Design the rotor that holds the pistons of an axial piston pump. Heights count from the plane of the piston balls.

- **Pistons:** nine, steel, 19.97 mm, on an 81 mm circle. Their inner ends move between 53.2 and 78.8 mm below the datum.
- **Valve plate:** steel, flat face 90 mm below; kidneys 8 mm wide on the same circle. Its sealing gaps span 27.5 degrees.
- **Shaft:** spline of 33 teeth, module 1, pressure angle 25 degrees, 35 mm across. The pistons' 12.5 kN side load acts at the datum.
- **Spring, inside:** 50 mm outside, 49 mm long, 750 N, between washers of 52 mm; held by a 52 mm circlip.
- **Three 4 mm pins:** 23.2 mm from the axis, from the datum to 30 mm below. They push a ball guide whose recess, 42.3 mm wide, reaches 11 mm above the datum.
- **Room:** radius 57 mm.
- 280 bar, 2,200 rpm, oil. 1,000 a year.

Steel pistons slide in this piece and its end seals on a steel plate, so I make it wholly of aluminium bronze. It is turned from bar, with no liners and no heat treatment to move the bores.

The 20 mm bores are 60 mm deep. Their last 12 mm opens to 21 mm, so that the hone and the piston's end run out freely. This leaves 4.0 mm to the 52 mm spring room: 28 x 21 / (2 x 4.0) = 74 MPa of mean hoop stress at 280 bar.

The spline is 20 mm long and centred on the datum, in line with the side load. To get there, a 42 mm neck reaches up into the ball guide. The spline is open at both ends for broaching.

Each port is 8 mm wide and spans 27.3 degrees, just inside the plate's sealing gap. The end face seals on a raised ring from 68 to 94 mm. At 112 mm outside, the barrel clears its neighbour by 1 mm.

The part in CadQuery (millimetres):

```python
"""Barrel. Heights count from the pump's mounting face; the plane of the piston balls, the brief's datum, is at PIVOT."""

from math import acos, atan, cos, degrees, pi, radians, sin, tan
import cadquery as cq

SEAL_CLIP = (52, 55, 2, 2.15)
PISTONS = 9
BORE_D = 20
PITCH_R = 40.5
PIVOT = -84
HUB_SPLINE, HUB_SPAN = (33, 1, 25, 31.5, 35.5), (PIVOT - 10, PIVOT + 10)  # centred on the pistons' side load
BARREL_D, BARREL_Z, BARREL_FACE, BORE_FLOOR, HUB_D, HUB_Z = 112, -104, -174, -164, 56, -92
BORE_RELIEF_D, BORE_RELIEF_L = 21, 12  # the hone and the piston's end run out into it
HUB_NECK, HUB_RELIEF, SPRING_ROOM_Z = 42, 36, -112  # the hub's neck reaches into the ball guide
LAND, LAND_H, KIDNEY_W, PORT_ARC = (68, 94), 0.6, 8, 16
BARREL_CLIP = SEAL_CLIP
CLIP_Z = -168
PIN_D = 4
PIN_R = 23.2
DRILL_POINT = 2 * degrees(atan(1 / 0.6))


def polar(r, angle):
    return cq.Vector(r * cos(radians(angle)), r * sin(radians(angle)), 0)


def around(r, count):
    return [polar(r, 360 * k / count) for k in range(count)]


def level(z):
    return cq.Workplane("XY", origin=(0, 0, z))


def rod(d, z0, z1):
    return level(z0).circle(d / 2).extrude(z1 - z0)


def arc_slot(arc, width, z0, z1):
    """A slot along the pitch circle, with its middle on +x."""
    inner, outer, end = PITCH_R - width / 2, PITCH_R + width / 2, arc / 2
    start = polar(outer, -end)
    return (
        level(z0)
        .moveTo(start.x, start.y)
        .threePointArc(polar(outer, 0), polar(outer, end))
        .threePointArc(polar(PITCH_R, end) + polar(width / 2, end + 90), polar(inner, end))
        .threePointArc(polar(inner, 0), polar(inner, -end))
        .threePointArc(polar(PITCH_R, -end) + polar(width / 2, -end - 90), start)
        .close()
        .extrude(z1 - z0)
    )


def spline_flanks(spline, play=0):
    """Three points on each involute flank, in order round the spline."""
    teeth, module, flank, minor, major = spline
    pitch_d = module * teeth

    def half_angle(d):
        at_d, at_pitch = acos(pitch_d * cos(radians(flank)) / d), radians(flank)
        return degrees((pi * module / 2 + play) / pitch_d + tan(at_pitch) - at_pitch - tan(at_d) + at_d)

    return [[polar(-d / 2, 360 * k / teeth - way * half_angle(d)) for d in (minor, (minor + major) / 2, major)[::way]]
            for k in range(teeth) for way in (1, -1)]


def splined(spline, z0, z1, play=0):
    flanks = spline_flanks(spline, play)
    teeth = level(z0).moveTo(flanks[0][0].x, flanks[0][0].y)
    for flank, following in zip(flanks, flanks[1:] + flanks[:1]):
        crest = (flank[2] + following[0]).normalized() * flank[2].Length
        teeth = teeth.threePointArc(flank[1], flank[2]).threePointArc(crest, following[0])
    return teeth.close().extrude(z1 - z0)


SPLINE_PLAY = 0.12

back = BARREL_FACE + LAND_H
barrel = (
    rod(BARREL_D, back, BARREL_Z).faces("<Z or >Z").edges().chamfer(1)
    .union(rod(HUB_D, BARREL_Z, HUB_Z).faces(">Z").edges().chamfer(1))
    .union(rod(HUB_NECK, HUB_Z, HUB_SPAN[1]).faces(">Z").edges().chamfer(1))
    .union(rod(LAND[1], BARREL_FACE, back))
    .cut(rod(LAND[0], BARREL_FACE, back))
    .cut(rod(BARREL_CLIP[0], back, SPRING_ROOM_Z))
    .cut(rod(HUB_RELIEF, SPRING_ROOM_Z, HUB_SPAN[0]))
    .cut(rod(BARREL_CLIP[1], CLIP_Z - BARREL_CLIP[2], CLIP_Z - BARREL_CLIP[2] + BARREL_CLIP[3]))
    .cut(splined(HUB_SPLINE, *HUB_SPAN, SPLINE_PLAY))
)

# cylinders, with their chamfers
barrel = (
    barrel.copyWorkplane(level(BARREL_Z))
    .pushPoints(around(PITCH_R, PISTONS))
    .cskHole(BORE_D, BORE_D + 1.5, DRILL_POINT, depth=BARREL_Z - BORE_FLOOR)
)

# pin holes
barrel = (
    barrel.copyWorkplane(level(HUB_Z))
    .pushPoints(around(PIN_R, 3))
    .hole(PIN_D + 0.1, depth=HUB_Z - SPRING_ROOM_Z + 1)
)

barrel = barrel.cut(
    level(BORE_FLOOR).pushPoints(around(PITCH_R, PISTONS)).circle(BORE_RELIEF_D / 2).extrude(BORE_RELIEF_L)
)

port = arc_slot(PORT_ARC, KIDNEY_W, BARREL_FACE, BORE_FLOOR)
for k in range(PISTONS):
    barrel = barrel.cut(port.rotate((0, 0, 0), (0, 0, 1), 360 * k / PISTONS))

result = barrel
```
